- Holds a satellite antenna level, out from the sloping end of a vehicle's cover.
- Datum: the point on the cover's outer face, in its middle plane, 65 below the roof. The face slopes at 63.5° to the horizontal.
- The cover has two 4.5 holes, 20 down the slope from the datum and 10 to each side, reached from inside.
- Antenna: 35 g, 37 in diameter, axis vertical, 81.6 out from the datum. It screws 6 mm onto a 6.35 mm bulkhead socket with 12 mm of thread and a 2 mm panel nut.
- Lamps leave 132 of width free. A cable gland sits 62 down the slope.
- Branches may push on the antenna's seat with 50 N.
- Outdoors, all weathers; 40 a year.

The socket settles the thickness. Of its 12 mm thread the antenna takes 6 and the nut 2, so a 3 mm sheet leaves 1 mm to spare. 5052 bends cleanly at that thickness, and one bend to the cover's slope makes the whole bracket.

The arm is 40 wide, with 12 mm corners at its free end and a 6.5 hole for the socket. The foot runs about 31 down the slope, short of the gland.

The foot has two 5.4 holes for self-clinching M4 nuts, since the screws come from inside the cover. A 50 N push gives its highest stress across these holes: 50 × 73 / 44 = 83 MPa, about half the sheet's yield.

The part in CadQuery (millimetres):

```python
"""Antenna arm."""

import math
import cadquery as cq

SIDES = (-1, 1)
CLINCH = {4: (5.4, 7.9), 5: (6.4, 8.7)}  # self-clinching nuts: hole, body
RIVET_NUT = {5: (7, 10, 1), 6: (9, 13, 1.5)}  # hole, head's diameter, head's thickness
DECK_T = 3
HULL_TOP = 337
DECK_Z = HULL_TOP + DECK_T
THIN, THIN_R = 3, 3  # brackets and trays: thickness, inside radius
ROOF_Z = 505
COVER_BASE, COVER_ROOF = (308, 226), (229, 105)  # half sizes
FRAME_T = 3
COVER_STOP_T = 2
FRAME_Z = DECK_Z + RIVET_NUT[6][2] + COVER_STOP_T
COVER_Z = FRAME_Z + FRAME_T
COVER_H = ROOF_Z - COVER_Z
END_SLOPE = math.atan2(COVER_H, COVER_BASE[0] - COVER_ROOF[0])
SMA_HOLE = 6.5
MAST_Z, MAST_REACH, MAST_W, MAST_FOOT, MAST_SCREW_DOWN, MAST_SCREW_Y = 440, 343, 40, 32, 20, 10
MAST_DOWN = (ROOF_Z - MAST_Z) / math.sin(END_SLOPE)
MAST_ROOT = COVER_ROOF[0] + MAST_DOWN * math.cos(END_SLOPE)

reach, slope = MAST_REACH - MAST_ROOT, END_SLOPE
knee = (THIN / 2 * math.tan(slope / 2), THIN / 2)
foot = (knee[0] + MAST_FOOT * math.cos(slope), knee[1] - MAST_FOOT * math.sin(slope))
across = (THIN / 2 * math.sin(slope), THIN / 2 * math.cos(slope))  # half the foot's thickness
outer = (-THIN / math.tan(slope), THIN)  # the bend's sharp corners
inner = (THIN / math.sin(slope), 0)

arm = (
    cq.Workplane("XZ")
    .polyline([
        (reach + MAST_W / 2, THIN),
        outer,
        (foot[0] - across[0], foot[1] - across[1]),
        (foot[0] + across[0], foot[1] + across[1]),
        inner,
        (reach + MAST_W / 2, 0),
    ])
    .close()
    .extrude(MAST_W / 2, both=True)
    .edges(cq.selectors.NearestToPointSelector((inner[0], 0, inner[1])))
    .fillet(THIN_R)
    .edges(cq.selectors.NearestToPointSelector((outer[0], 0, outer[1])))
    .fillet(THIN_R + THIN)
    .edges("|Z and >X")
    .fillet(12)
)

sma_hole = cq.Workplane("XY").center(reach, 0).circle(SMA_HOLE / 2).extrude(THIN)
screw_holes = (
    cq.Workplane(cq.Plane(origin=(0, 0, 0), xDir=(0, 1, 0), normal=(math.sin(slope), 0, math.cos(slope))))
    .pushPoints([(s * MAST_SCREW_Y, -MAST_SCREW_DOWN) for s in SIDES])
    .circle(CLINCH[4][0] / 2)
    .extrude(THIN)
)

result = arm.cut(sma_hole).cut(screw_holes)
```
